Inside a robot vacuum's swivelling wheel head, a vertical shaft has to turn a horizontal axle at twice its own speed. Design the gear on the vertical shaft.

Datum: the point where the two axes cross, z up.

- Vertical shaft: 3 mm steel, knurled, lower end at z 3.3, with 0.3 mm of end play upward. The gear goes on from below.
- Axle: 3 mm across, passing through the datum, with a collar 4.6 mm across from 6.0 to 6.8 mm out.
- Mating pinion: 12 teeth, module 0.8, 20 degrees, profile shift +0.3, PA6, its teeth 6.8 to 10.2 mm out along the axle.
- The head's bearing boss, 6.6 mm across, faces down at z 7.9. When the robot is lifted, the head hangs on the gear there.
- Side walls: 11.1 mm from the shaft's axis.
- Torque: 0.055 N m rated, 0.2 N m at stall; 67 rpm.
- Greased; 200,000 a year.

Mesh depth matters most in a bevel pair, so the shaft's end sets the gear's height on it, and the boss limits how far the two can rise. The bore is blind, with its floor at z 3.3, and the gear is pressed on until the shaft's end stops there. No shim is needed. The 1 mm floor ends at z 2.3, still 0.8 mm above the axle.

Twenty-four teeth give the 2:1 ratio, with a shift of -0.3 to match the pinion. At stall they carry about 25 N at a mean radius of some 8 mm.

The back is flat at z 7.7, drawn 0.2 mm below the boss. In running, the teeth push the gear up with about 2 N at rated torque and 8 N at stall. The shaft rises with it, so the back bears on the boss and is the thrust face then, as it is when the head hangs. This opens the mesh by 0.2 mm along the shaft and adds about 0.13 mm of backlash. The contact ratio falls from about 1.5 to 1.3, still well above 1, so the pair still runs properly. Behind the teeth a 1.8 mm web joins rim and hub. The space under it lightens the gear.

I injection mould it in acetal, which slides well on the boss and against PA6. The gate is in the nose, away from the thrust face.

The model, in CadQuery:

```python
"""Bevel gear. Pressed on the main shaft to the floor of its bore, which sets its height on the shaft; the origin is the cones' apex"""

import math
import cadquery as cq

PRESS = 0.06
LEAD_IN = 0.3
BORE_FLOOR = 1
SHAFT_D = 3
BEVEL_MODULE, BEVEL_TEETH, BEVEL_PINION_TEETH = 0.8, 24, 12
BEVEL_NOSE = 2.3
BEVEL_BACK = 7.7
BACKLASH = 0.06
SHIFT = 0.3


def slope(degrees):
    return math.tan(math.radians(degrees))


def section(*corners):
    """Half of a round piece's section, through corners (r, z)."""
    return cq.Workplane("XZ").polyline(corners).close()


def bore(d, z0, z1):
    """A parallel hole from its mouth at z0, which has a lead-in, to z1."""
    way, r = math.copysign(1, z1 - z0), d / 2
    shape = section((0, z0), (r + LEAD_IN, z0), (r, z0 + way * LEAD_IN), (r, z1), (0, z1))
    return shape.revolve(360, (0, 0, 0), (0, 1, 0))


def flank(module, teeth, shift):
    """Radius and half angle of a 20 degree involute tooth at its root, at its base circle or just above the root (whichever is further out), half way up and at its tip."""
    pitch = module * teeth / 2
    base, root, tip = pitch * math.cos(math.radians(20)), pitch - (1.25 - shift) * module, pitch + (1 + shift) * module
    involute = lambda r: math.tan(math.acos(min(base / r, 1))) - math.acos(min(base / r, 1))
    half = (module * (math.pi / 2 + 2 * shift * slope(20)) - BACKLASH) / (2 * pitch) + involute(pitch)
    start = max(base, root + 0.15 * module)
    return [(r, half - involute(r)) for r in (root, start, (start + tip) / 2, tip)]


def bevel_gap(teeth, mate, shift):
    """Two sections through one tooth gap of a straight bevel gear whose apex is the origin."""
    cone, distance = math.atan2(teeth, mate), BEVEL_MODULE * math.hypot(teeth, mate) / 2
    virtual = teeth / math.cos(cone)
    pitch_line = cq.Vector(math.sin(cone), 0, math.cos(cone))

    def point(r, half, way, reach):
        lean, turn = cone + math.atan((r - BEVEL_MODULE * virtual / 2) / distance), way * (math.pi / virtual - half) / math.cos(cone)
        ray = cq.Vector(math.sin(lean) * math.cos(turn), math.sin(lean) * math.sin(turn), math.cos(lean))
        return ray * (reach * distance / ray.dot(pitch_line))

    rows = flank(BEVEL_MODULE, virtual, shift)
    rows.append((rows[-1][0] + BEVEL_MODULE, rows[-1][1]))
    wires = []
    for reach in (0.5, 1.25):
        left, right = ([point(r, half, way, reach) for r, half in rows] for way in (-1, 1))
        wires.append(cq.Wire.assembleEdges([
            cq.Edge.makeLine(left[0], right[0]),
            cq.Edge.makeLine(right[0], right[1]),
            cq.Edge.makeThreePointArc(right[1], right[2], right[3]),
            cq.Edge.makeLine(right[3], right[4]),
            cq.Edge.makeLine(right[4], left[4]),
            cq.Edge.makeLine(left[4], left[3]),
            cq.Edge.makeThreePointArc(left[3], left[2], left[1]),
            cq.Edge.makeLine(left[1], left[0]),
        ]))
    return wires


tip = 1 / math.tan(math.atan2(BEVEL_TEETH, BEVEL_PINION_TEETH) + math.atan2(2 * (1 - SHIFT), math.hypot(BEVEL_TEETH, BEVEL_PINION_TEETH)))
heel, toe = BEVEL_MODULE * BEVEL_TEETH / 2 + 0.2, 6.9
wheel = section(
    (0, BEVEL_BACK),
    (heel + 0.1, BEVEL_BACK),
    (heel, heel * tip),
    (toe, toe * tip),
    (toe - 1.4, BEVEL_BACK - 1.8),
    (3, BEVEL_BACK - 1.8),
    (2.9, BEVEL_NOSE),
    (0, BEVEL_NOSE),
).revolve(360, (0, 0, 0), (0, 1, 0))

gap = cq.Workplane(obj=cq.Solid.makeLoft(bevel_gap(BEVEL_TEETH, BEVEL_PINION_TEETH, -SHIFT), True))
for i in range(BEVEL_TEETH):
    wheel = wheel.cut(gap.rotate((0, 0, 0), (0, 0, 1), i * 360 / BEVEL_TEETH))

result = wheel.cut(bore(SHAFT_D - PRESS, BEVEL_BACK, BEVEL_NOSE + BORE_FLOOR))
```
